This part carries a motor's sliding plate 21 mm above the rim of a robot arm, over the motor's belt. Datum: the motor's axis at the rim, x forward. The plate is 70 mm long, 98 mm wide, with M5 slots at x ±24, y ±42 mm; the rim has M5 threads below them, and two more at x −35.3, y ±42. The 42 mm pinion reaches 14 mm above the rim and its belt leaves forward. Behind, a second motor's plate, 5 mm thick, ends at x −55; an M5 adjusting bolt on the centre line, 5.5 mm up, must push it rearward with 660 N. Forward room ends at x 47. Indoor use, 300 a year.

The plate needs support at both sides, the belt needs an open front, and the adjusting bolt needs something behind the pinion. That makes a U: two rails 14 mm wide, joined by a crossbar 10 mm thick, all 21 mm high.

The rails leave 70 mm between them for the pinion and belt. Four 5.5 mm holes let the plate's screws run through into the rim, so they clamp plate and riser together. Two more screws hold the riser alone while the plate slides. The plate's edge passes over them, so their heads are sunk 6 mm.

The crossbar has an M5 thread for the adjusting bolt. With 84 mm between the rails' centres, 660 N gives about 52 MPa at the threaded hole, well within 6061-T6.

It is milled from a block in two set-ups. The 10 mm inner corners allow a stout cutter, and the cross thread is made in a jig.

CAD program (FreeCAD, mm):

```python
"""Motor riser. The lift motor's plate slides on its two rails, and its crossbar takes the roll belt's jack bolt.

The brief's datum, the lift motor's axis at the rim, lies at x = 200.3, y = 0, z = 401 here (LIFT_X and FRAME_Z1).
"""

import math
import FreeCAD as App
import Part
from FreeCAD import Vector

CLEAR = {3: 3.4, 4: 4.5, 5: 5.5, 6: 6.6, 8: 9.0, 10: 11.0}  # ISO 273 medium clearance holes


def pairs(*points):
    """Each point and its twin across the X axis."""
    return [(x, side * y) for x, y in points for side in (1, -1)]


ARM = 350
BELT_PITCH = 5
LIFT_PULLEY, LIFT_PINION, LIFT_BELT = 36, 24, 450  # teeth, teeth, belt length


def pitch_d(teeth):
    return teeth * BELT_PITCH / math.pi


def belt_span(length, big, small):
    free = length - math.pi * (pitch_d(big) + pitch_d(small)) / 2
    return round((free + math.sqrt(free ** 2 - 2 * (pitch_d(big) - pitch_d(small)) ** 2)) / 4, 1)


LIFT_X = ARM - belt_span(LIFT_BELT, LIFT_PULLEY, LIFT_PINION)
FRAME_Z1 = 401
MOTOR_PLATE = (70, 98, 5)
PLATE_SLOTS = pairs((-24, 42), (24, 42))
RISER_X, RISER_Y, RISER_H, RISER_BAR, RISER_BOLTS = (158, 234), (35, 49), 21, 10, pairs((165, 42))
PLATE_SEATS = [(LIFT_X + x, y) for x, y in PLATE_SLOTS]
HEAD_Z = FRAME_Z1 + MOTOR_PLATE[2]
RISER_SINK = (10, 6)  # the counterbore's diameter and depth
JACK = (5, 20)


def rounded_block(x, length, width, radius):
    """A block on the frame from x on, centred on the X axis, with rounded upright edges."""
    block = Part.makeBox(length, width, RISER_H, Vector(x, -width / 2, FRAME_Z1))
    uprights = [e for e in block.Edges if e.BoundBox.ZLength > RISER_H / 2]
    return block.makeFillet(radius, uprights)


(x0, x1), (inner, outer) = RISER_X, RISER_Y
riser = rounded_block(x0, x1 - x0, 2 * outer, 3)
riser = riser.cut(rounded_block(x0 + RISER_BAR, 2 * (x1 - x0), 2 * inner, 10))

tools = []
for x, y in RISER_BOLTS + PLATE_SEATS:
    tools.append(Part.makeCylinder(CLEAR[5] / 2, RISER_H + 1, Vector(x, y, FRAME_Z1 - 0.5)))
for x, y in RISER_BOLTS:
    sink_z = FRAME_Z1 + RISER_H - RISER_SINK[1]
    tools.append(Part.makeCylinder(RISER_SINK[0] / 2, RISER_SINK[1] + 0.5, Vector(x, y, sink_z)))
tools.append(Part.makeCylinder(JACK[0] / 2, RISER_BAR + 1, Vector(x0 - 0.5, 0, HEAD_Z + 0.5), Vector(1, 0, 0)))

for tool in tools:
    riser = riser.cut(tool)

result = riser.removeSplitter()
Part.show(result)
```
